- Holds the body of a shaft encoder against turning, while letting it follow the shaft it rides on.
- Datum: the shaft axis. Fixed side: two pads, 7 mm across, with M3 threads at 30 mm left and right of it.
- Encoder side: a flat boss, 39 mm across, that lies against the part's other face, with three M3 threads 16 mm from the axis at 30°, 150° and 270°. A 15 mm hollow shaft passes through the middle.
- The shaft end may run out by 0.05 mm and moves a little along its axis as the motor warms. The side force on the encoder's small bearings should stay under 20 N.
- At assembly the encoder must be turned by 10° each way and then locked.
- Room: a 74.8 mm circle.
- Up to 100 °C, billions of small cycles. 4,000 a year.

Stiff in rotation and soft sideways points to thin arms that bend one way and pull the other. The leaf is laser cut from 0.5 mm hard 301 strip, which stays flat and stands many cycles.

A hub hangs in a stiff frame on four arms along x; the frame hangs from two wings on four arms along y. Each arm is 1 mm wide and 11.5 mm long. Sideways, one set of four bends: 4 × 12 × 190,000 × 0.0417 / 11.5³ = 250 N/mm. A runout of 0.05 mm thus costs 12.5 N. Twisting loads the arms along their length, where they hardly give.

Being thin, the leaf also yields along the shaft.

The wings have arc slots at 30 mm radius for the 10° of adjustment each way. The hub is 39 mm across with a 24 mm hole, and the frame's 72 mm fits the room.

CAD program (build123d, mm):

```python
"""Encoder leaf."""

import math
from build123d import *

CLEAR = {2.5: 2.9, 3: 3.4, 4: 4.5, 5: 5.5, 6: 6.6}
WING_R = 30
LEAF_T, LEAF_RINGS, LEAF_SCREW_R, LEAF_BRIDGE_W, WING_W, WING_END = 0.5, (12, 19.5, 36), 16, 3, 19, 34
LEAF_SIDE, LEAF_ARM_W, LEAF_SLIT = 27.5, 1, 0.8  # a stiff frame hangs on thin arms, so the body follows the shaft sideways but can't turn
HUB_ARM, WING_ARM = 13, 21  # how far the arms reach: along x from the hub, along y from the wings
PHASING = 10  # degrees each way, in the wings' slots


def polar(r, angle):
    return r * math.cos(math.radians(angle)), r * math.sin(math.radians(angle))


def circle_of(r, angles):
    return [polar(r, a) for a in angles]


BODY_SCREWS = circle_of(LEAF_SCREW_R, (30, 150, 270))


def leaf_windows():
    """They free the hub from the frame, but for a bridge to each pair of arms."""
    hub = LEAF_RINGS[1]
    with BuildSketch() as windows:
        Circle(hub + LEAF_SLIT)
        Rectangle(2 * HUB_ARM, 2 * (hub + LEAF_SLIT))
        Circle(hub, mode=Mode.SUBTRACT)
        Rectangle(LEAF_BRIDGE_W, 3 * hub, mode=Mode.SUBTRACT)
        fillet([v for v in windows.vertices() if abs(v.Y) > 1], LEAF_SLIT / 2)
    return windows.sketch


bore, hub, frame = LEAF_RINGS
with BuildPart() as leaf:
    with BuildSketch() as flat:
        Circle(frame)
        Rectangle(2 * LEAF_SIDE, 3 * frame, mode=Mode.INTERSECT)
        RectangleRounded(2 * WING_END, WING_W, 4)
        fillet([v for v in flat.vertices() if abs(abs(v.X) - LEAF_SIDE) < 1e-4], 1.5)
        add(leaf_windows(), mode=Mode.SUBTRACT)
        for outside, reach, angle in ((hub + 2 * LEAF_SLIT + LEAF_ARM_W, HUB_ARM, 90), (LEAF_SIDE - LEAF_ARM_W, WING_ARM, 0)):
            with PolarLocations(outside - LEAF_SLIT / 2, 2, angle):
                SlotOverall(2 * reach, LEAF_SLIT, rotation=90, mode=Mode.SUBTRACT)
        for a in (0, 180):
            SlotArc(Edge.make_three_point_arc(*[polar(WING_R, a + b) for b in (-PHASING, 0, PHASING)]), CLEAR[3], mode=Mode.SUBTRACT)
        Circle(bore, mode=Mode.SUBTRACT)
        with Locations(*BODY_SCREWS):
            Circle(CLEAR[3] / 2, mode=Mode.SUBTRACT)
    extrude(amount=LEAF_T)

result = leaf.part
```
